- Leads dry toppings from three outlets down to one spout over a cup. This piece is the back and sides; a flat front plate is welded on.
- Datum: the middle outlet's centre, on the underside of the shelf above; x to the right, seen from the front.
- Outlets: 22 mm in diameter, at x = −70, 0 and 70.
- Spout: square tube, 40 mm outside and 37 mm inside, centred at x = −148 and 1 mm forward, with its top 347 mm down. It is welded on.
- Shelf: two M5 studs point down at x = ±35, 32 mm behind the outlets. Hand nuts hold the funnel.
- A freezer front stands 58 mm behind the outlets.
- Crumbs must not lodge. Taken down for washing; food contact.
- 300 a year.

The path is wide, flat and leans to one side, so a folded tray suits it better than a cone. It is laser cut from 1.5 mm 304 and bent three times: two sides forward, one flange back. After the front is welded on, it is passivated.

The back narrows from 186 mm under the outlets to 32 mm at the spout. The longer side runs 225 mm across in 342 mm of height, a slope of 57°, on which dry toppings should slide; that needs a trial.

The sides are 36.5 mm deep. With the front on, the inside is 35 mm deep against the spout's 37 mm, so the joint steps outward and offers crumbs no ledge. Both sides run down to the spout's top and end level on it. Cut square to their slant and 2 mm short, the left one would stop 2.3 to 2.6 mm above the spout, a slot too wide to weld cleanly in 1.5 mm sheet, and the right one would gape 0.8 mm on the inside; crumbs would lodge in both. The laser cuts square, so the sides are cut a little long and their feet filed level after bending.

The rear flange is 120 mm wide, with two 5.5 mm holes for the studs. It ends 42 mm behind the outlets, clear of the freezer.

CAD program (FreeCAD, mm):

```python
"""Funnel. x = 0 is at the middle outlet, y runs up from the shelf's underside, and z runs forward from the back's rear face, 18 behind the outlets' centres.
The depths in FUNNEL_Y and FUNNEL_STUDS are the machine's and run to the rear; the outlets are at 167 there."""

import FreeCAD as App
import Part
from FreeCAD import Vector
import math


def grid(us, vs):
    return [(u, v) for u in us for v in vs]


def both(size, middle=0):
    """Two places, size apart."""
    return [middle - size / 2, middle + size / 2]


SKIN = 1.5
PLATE = 3
CLEAR = {3: 3.4, 4: 4.5, 5: 5.5, 6: 6.6, 8: 9}  # ISO 273 clearance holes
HATCH_X = -348
CUP_X = -200
TRAVERSE = 550
TRAVERSE_RANGE = [HATCH_X - CUP_X, HATCH_X - CUP_X + TRAVERSE]
TOPPING_X = 350
TOPPING_SHELF_Z = 950
FUNNEL_Y, FUNNEL_TOP_W, FUNNEL_LOW_W, FUNNEL_LOW, FUNNEL_STUDS = (147, 185), 186, 32, 600, grid(both(70), [199])
FUNNEL_MOUTH = CUP_X + TRAVERSE_RANGE[1] - TOPPING_X


def flange(a, b, t, height):
    """Bends a flange up (or down, if height is negative) from the edge a to b of a plate that lies on z = 0, to the edge's left."""
    out = Vector(b.y - a.y, a.x - b.x, 0).normalize()
    h = abs(height)
    s = math.sqrt(0.5)

    def at(u, v):
        return b + out * u + Vector(0, 0, v if height > 0 else t - v)

    section = Part.Wire([
        Part.makeLine(at(-1, 0), at(0, 0)),
        Part.Arc(at(0, 0), at(2 * t * s, 2 * t - 2 * t * s), at(2 * t, 2 * t)).toShape(),
        Part.makeLine(at(2 * t, 2 * t), at(2 * t, h)),
        Part.makeLine(at(2 * t, h), at(t, h)),
        Part.makeLine(at(t, h), at(t, 2 * t)),
        Part.Arc(at(t, 2 * t), at(t * s, 2 * t - t * s), at(0, t)).toShape(),
        Part.makeLine(at(0, t), at(-1, t)),
        Part.makeLine(at(-1, t), at(-1, 0)),
    ])
    return Part.Face(section).extrude(a - b)


def funnel_corners():
    """In the funnel's own plane, y = 0 under the shelf."""
    low = FUNNEL_LOW - TOPPING_SHELF_Z + PLATE
    (a, b), (d, c) = both(FUNNEL_LOW_W, FUNNEL_MOUTH), both(FUNNEL_TOP_W)
    return [Vector(a, low, 0), Vector(b, low, 0), Vector(c, -2 * SKIN - 2, 0), Vector(d, -2 * SKIN - 2, 0)]


a, b, c, d = funnel_corners()
deep = FUNNEL_Y[1] - FUNNEL_Y[0] - SKIN

back = Part.Face(Part.makePolygon([a, b, c, d, a])).extrude(Vector(0, 0, SKIN))
parts = [Part.makeBox(120, -2 * SKIN - (c.y - 1), SKIN, Vector(-60, c.y - 1, 0))]
for start, end, first, last in ((b, c, -1, -2), (d, a, 2, 1)):  # each side runs 1 past the foot, and stops 2 short of the top
    way = (end - start).normalize()
    parts.append(flange(start + way * first, end + way * last, SKIN, deep))
parts.append(flange(Vector(60, -2 * SKIN, 0), Vector(-60, -2 * SKIN, 0), SKIN, -26))
funnel = back.multiFuse(parts)

# the foot ends level on the spout
funnel = funnel.cut(Part.makeBox(b.x - a.x + 20, 10, deep + 2, Vector(a.x - 10, a.y - 10, -1)))

for x, y in FUNNEL_STUDS:
    funnel = funnel.cut(Part.makeCylinder(CLEAR[5] / 2, SKIN + 2, Vector(x, -SKIN - 1, FUNNEL_Y[1] - y), Vector(0, 1, 0)))

result = funnel.removeSplitter()
Part.show(result)
```
